This is the removable top deck of a tracked robot, and customers bolt up to 50 kg (490 N) to it. Take the centre of its top face as datum, x along the robot. Two welded supports lie under it at x = ±194 to ±218, with M5 threads for hand knobs at x = ±207.5, y = ±90; welding can shift them by a millimetre or two along x. A cross channel 46 mm wide and 246 mm long supports x = 0, and is held by M3 screws from the sides at x = ±12.5, 11 mm down. Payloads need 8 mm holes at (±192.5, ±42.5), four 4 mm holes on a 74 mm circle round (37, 0), 27 mm cable holes at (37, ±101), and 4 mm holes at x = -210 (y = ±34), -160 and -107 (y = ±31). They take M8 and M4 bolts with nuts below. Round the holes that lie over them, the supports are cut away (19 mm square for M8, 9 mm round for M4), and the channel has a 10 mm hole at its middle. The hull's deck is 19.5 mm below the datum, and the tracks start at y = ±157. It is used outdoors; 150 a year.

Flat sheet would sag between the supports, so I fold all four edges of a 2 mm steel blank, laser cut and powder coated. The plate is 445 x 250 mm. The long sides turn down 16 mm, which stays 3.5 mm above the deck and gives the M3 side screws something to pass through. The ends turn down only 9 mm, outside the supports.

Between an end support and the channel the free span is 171 mm. A base as wide as the plate puts 490 x 171 / 4 = 21 N m there on about 300 mm³, or 70 MPa; one small foot would stress the sheet more. The skirts give most of that stiffness.

The knob holes are 6.5 mm round at one end and 9.5 x 7 mm slots at the other. One end locates the plate, and the slots take up the weldment's error along x. Below the bends, skirts and end lips run on until they nearly meet, which closes the corners.

The payload holes are cut 8.4 and 4.3 mm. The powder coat narrows them by 0.1 to 0.2 mm, so at 8 and 4 mm, the bolts' own size, M8 and M4 bolts would jam. Coated, they measure at least 8.2 and 4.1 mm.

CAD program (CadQuery, mm):

```python
"""Payload plate. Its top face is z = 0. Below the bends, skirts and lips run on to close the corners."""

import cadquery as cq

PLATE_X, PLATE_Y, PLATE_TOP, PLATE_T = 222.5, 125, 222.5, 2
SKIRT_X, SKIRT_H, LIP_Y, LIP_H, CORNER_GAP = 217, 16, 120, 9, 0.5
KNOB_X = 207.5
KNOB_Y = 90
KNOB_HOLE, KNOB_SLOT = 6.5, (9.5, 7)  # round holes at -x, slots at +x
SENSOR_X, SENSOR_CIRCLE, CABLE_HOLE_Y, CABLE_HOLE_D = 37, 74, 101, 27
MAIN_HOLE, END_HOLE = (192.5, 42.5), (210, 34)  # the payload holes that lie over the supports
PAYLOAD_HOLES_8 = [(end * MAIN_HOLE[0], side * MAIN_HOLE[1]) for end in (-1, 1) for side in (-1, 1)]
PAYLOAD_HOLES_4 = [(-x, side * y) for x, y in (END_HOLE, (160, 31), (107, 31)) for side in (-1, 1)]
PAYLOAD_D_8, PAYLOAD_D_4 = 8.4, 4.3  # as cut, for M8 and M4 bolts; the powder coat narrows them by 0.1 to 0.2
STIFFENER_SCREW_X, STIFFENER_SCREW_Z = 12.5, 211.5
CLEAR = {3: 3.4, 4: 4.5, 5: 5.5, 6: 6.6}


def folded(plane, half_width, height, thick):
    """Section of a strip that is bent down at both ends at a radius of one thickness."""
    outer = 2 * thick
    return (
        cq.Workplane(plane)
        .moveTo(half_width, -height)
        .vLineTo(-outer)
        .tangentArcPoint((-outer, outer))
        .hLineTo(-half_width + outer)
        .tangentArcPoint((-outer, -outer))
        .vLineTo(-height)
        .hLine(thick)
        .vLineTo(-outer)
        .tangentArcPoint((thick, thick))
        .hLineTo(half_width - outer)
        .tangentArcPoint((thick, -thick))
        .vLineTo(-height)
        .close()
    )


bend = 2 * PLATE_T
skirts = folded("YZ", PLATE_Y, SKIRT_H, PLATE_T).extrude(SKIRT_X, both=True)
lips = folded("XZ", PLATE_X, LIP_H, PLATE_T).extrude(LIP_Y, both=True)
corners = (
    cq.Workplane("XY", origin=(0, 0, -LIP_H))
    .rarray(1, 2 * PLATE_Y - PLATE_T, 1, 2)
    .rect(2 * PLATE_X, PLATE_T)
    .rarray(2 * PLATE_X - PLATE_T, 1, 2, 1)
    .rect(PLATE_T, 2 * (PLATE_Y - PLATE_T - CORNER_GAP))
    .extrude(LIP_H - bend)
)
holes = (
    cq.Workplane("XY")
    .pushPoints([(-KNOB_X, -KNOB_Y), (-KNOB_X, KNOB_Y)])
    .circle(KNOB_HOLE / 2)
    .pushPoints([(KNOB_X, -KNOB_Y), (KNOB_X, KNOB_Y)])
    .slot2D(*KNOB_SLOT)
    .pushPoints(PAYLOAD_HOLES_8)
    .circle(PAYLOAD_D_8 / 2)
    .pushPoints(PAYLOAD_HOLES_4)
    .circle(PAYLOAD_D_4 / 2)
    .extrude(-bend)
)
sensor_holes = (
    cq.Workplane("XY", origin=(SENSOR_X, 0, 0))
    .polarArray(SENSOR_CIRCLE / 2, 0, 360, 4)
    .circle(PAYLOAD_D_4 / 2)
    .rarray(1, 2 * CABLE_HOLE_Y, 1, 2)
    .circle(CABLE_HOLE_D / 2)
    .extrude(-bend)
)
stiffener_holes = (
    cq.Workplane("XZ")
    .pushPoints([(end * STIFFENER_SCREW_X, STIFFENER_SCREW_Z - PLATE_TOP) for end in (-1, 1)])
    .circle(CLEAR[3] / 2)
    .extrude(PLATE_Y, both=True)
)
plate = skirts.union(lips).union(corners).cut(holes).cut(sensor_holes).cut(stiffener_holes)

result = plate
```
